For a kit hinge that a child snaps together, design the half that receives the pivot. The pivot has four sprung prongs, 5.5 mm across at the joint face and 5.58 mm at 3.9 mm from it. There a barb 6.1 mm across begins, and the prongs end at 4.8 mm. They mustn't stand out of the finished hinge. The mating half has a round end of 5.1 mm radius and swings about 90° each way. This half's other end is pushed by hand into a 7.8 mm hole, 4.8 mm deep, in the end of a kit rod, and must come out again. In use the hinge stands still, with about 2 N on it in a fall. The yearly quantity is 400,000, eight to a toy, all for indoor play.

The eye is 5.5 mm across and 3.75 mm long, so the barb drops behind its shoulder with 0.15 mm to spare, and the prongs' wider ends stay squeezed. That squeeze gives the friction. The mouth flares to 6.1 mm, as wide as the barb, so the prongs start by themselves and close as they are pushed.

Behind the shoulder the hole opens to 7.8 mm. The barb can spring out there, and the prongs end 0.3 mm below the outer face. A lug 10.2 mm across leaves nearly 1.2 mm of wall round this recess.

The piece is moulded in polycarbonate, which is tough enough for a thin ring that is wedged open from inside. One mould half forms the eye and the other the recess. A slide forms the hollow of the plug, which is 4.5 mm long and 7.88 mm across at its crown, for a hand-tight 0.08 mm of grip.

CAD program (CadQuery, mm):

```python
"""Hinge eye half."""

from math import radians, tan
import cadquery as cq

FINE_DRAFT = 0.6  # kit faces and cores
LEAD_IN = 0.3
SEAM_GAP = 0.1
HOLE = 7.8
HINGE_ARM = 6.5  # axis to seat
LUG = 10.2
FLANGE, FLANGE_CORNER = 1.1, 1.2
PLUG_LENGTH, PLUG_CROWN, PLUG_GRIP, PLUG_BORE, PLUG_CORE = 4.5, 0.14, 0.08, 5.2, 4.4
SNAP_PIN = 5.5
SNAP_NECK = 3.9
SNAP_ROOM = 0.15
EYE_LENGTH = SNAP_NECK - SNAP_ROOM
EYE_RECESS = 7.8
MARK, MARK_AT, MARK_DEPTH = 1.6, (3.4, -4.9), 0.1  # ejector marks


def lean(height, angle=FINE_DRAFT):
    return height * tan(radians(angle))


def plug_core(tip):
    return (
        cq.Workplane("XY")
        .polyline([
            (0, tip),
            (PLUG_BORE / 2, tip),
            (PLUG_BORE / 2 - lean(PLUG_CORE), tip + PLUG_CORE),
            (0, tip + PLUG_CORE),
        ])
        .close()
        .revolve(360, (0, 0), (0, 1))
    )


def hinge_half():
    """Lug, flange and plug. The hinge's axis is Z, the lug lies above z = 0, the plug points to -Y."""
    r, crown = LUG / 2, (HOLE + PLUG_GRIP) / 2
    lug = (
        cq.Workplane("XY")
        .moveTo(-r, -HINGE_ARM)
        .lineTo(r, -HINGE_ARM)
        .lineTo(r, 0)
        .threePointArc((0, r), (-r, 0))
        .close()
        .extrude(r, taper=FINE_DRAFT)
        .faces(">Z").edges().fillet(LEAD_IN)
    )
    flange = (
        cq.Workplane("XY")
        .center(0, -HINGE_ARM + FLANGE / 2)
        .rect(LUG, FLANGE)
        .extrude(-r, taper=FINE_DRAFT)
        .faces("<Z").edges("|Y").fillet(FLANGE_CORNER)
    )
    root, tip = -HINGE_ARM + LEAD_IN, -HINGE_ARM - PLUG_LENGTH
    plug = (
        cq.Workplane("XY")
        .moveTo(crown - PLUG_CROWN, -HINGE_ARM + SEAM_GAP)
        .threePointArc((crown, tip + PLUG_LENGTH / 2), (crown - PLUG_CROWN, tip + LEAD_IN))
        .lineTo(crown - PLUG_CROWN - LEAD_IN, tip)
        .lineTo(0, tip)
        .lineTo(0, root)
        .lineTo(crown - PLUG_CROWN, root)
        .close()
        .revolve(360, (0, 0), (0, 1))
    )
    marks = (
        cq.Workplane("XY", origin=(0, MARK_AT[1], r))
        .pushPoints([(-MARK_AT[0], 0), (MARK_AT[0], 0)])
        .circle(MARK / 2)
        .extrude(MARK_DEPTH, both=True)
    )
    return lug.union(flange).union(plug).cut(plug_core(tip)).cut(marks)


eye = (
    cq.Workplane("XZ")
    .polyline([
        (0, 0),
        (SNAP_PIN / 2 + LEAD_IN, 0),
        (SNAP_PIN / 2, LEAD_IN),
        (SNAP_PIN / 2, EYE_LENGTH),
        (EYE_RECESS / 2 - lean(LUG / 2 - EYE_LENGTH), EYE_LENGTH),
        (EYE_RECESS / 2, LUG / 2),
        (0, LUG / 2),
    ])
    .close()
    .revolve(360, (0, 0), (0, 1))
)

result = hinge_half().cut(eye)
```
